A 3.4 kg battery slides into a robot's chest from behind, between two upright frames. Something on each frame must stop it from tipping up when it is pulled by its handle or when the robot lands hard.

- Mounting: a 2 mm web at the bottom of a frame pocket 4 mm deep and 54 mm long. Two holes for M3, 26 mm apart and centred in the pocket's length, lie 4.4 mm above the battery's top.
- The battery's side runs 4.5 mm from the web's face; its top edges are rounded to 4 mm.
- The battery must enter and leave freely, and find its way under by itself.
- Load: 67 N upward, the battery at 2 g, possibly all on one side.
- The same piece should serve left and right.
- 60 a year.

The guide is a small block of 6061, 50 × 14 × 8 mm, milled from bar. At 50 mm it drops into the 54 mm pocket with 2 mm to spare at each end.

From the web it reaches 14 mm inward. The first 4.5 mm only cross the gap to the battery and the next 4 lie over its rounded edge, so about 5.5 mm bear on flat top. The underside sits 0.4 mm above the battery: free to slide, too little to tip.

Both ends of the underside rise 3 mm over a length of 8 mm, so a battery that comes in slightly high is pressed down and doesn't catch. With a ramp at each end the piece is symmetrical, and turning it round makes it fit the other frame.

Two M3 threads, 7 mm deep, take screws from outside the web. They end inside the block, so no screw tip can reach the battery.

The model, in CadQuery:

```python
"""Battery guide. Keeps the pack from tipping.

Drawn in its place on the left frame, X outward, Y to the back, Z up: the web's face is at x = 112,
the middle of the pocket's length at y = 81 and the battery's top at z = 220.
"""

import cadquery as cq

PITCH = {2: 0.4, 2.5: 0.45, 3: 0.5, 4: 0.7, 5: 0.8, 6: 1, 8: 1.25, 10: 1}  # M10 is fine
FLOOR_Z = 72
CHEST_PLATE_T = 8
FLOOR_TOP = FLOOR_Z + CHEST_PLATE_T
FRAME_X = (108, 118)
BATTERY = (2 * FRAME_X[0] - 1, 76, 140)

FRAME_MID = sum(FRAME_X) / 2
BATTERY_TOP = FLOOR_TOP + BATTERY[2]
FRAME_WEB, GUIDE_Y, GUIDE_H, GUIDE_PLAY = 2, (56, 106), 8, 0.4  # guides over the pack
GUIDE_SCREWS = [(y, BATTERY_TOP + GUIDE_PLAY + GUIDE_H / 2) for y in (GUIDE_Y[0] + 12, GUIDE_Y[1] - 12)]

(y0, y1), z = GUIDE_Y, BATTERY_TOP + GUIDE_PLAY
x0, x1 = FRAME_X[0] - 10, FRAME_MID - FRAME_WEB / 2
m, depth = 3, 7

guide = (
    cq.Workplane("YZ", origin=(x0, 0, 0))
    .polyline([(y0, z + 3), (y0 + 8, z), (y1 - 8, z), (y1, z + 3), (y1, z + GUIDE_H), (y0, z + GUIDE_H)])
    .close()
    .extrude(x1 - x0)
    # threads from the web's face, with the tap drill running on below
    .copyWorkplane(cq.Workplane("YZ", origin=(x1, 0, 0)))
    .pushPoints(GUIDE_SCREWS)
    .cboreHole(m - PITCH[m], m, depth, depth + 3 * PITCH[m])
)

result = guide
```
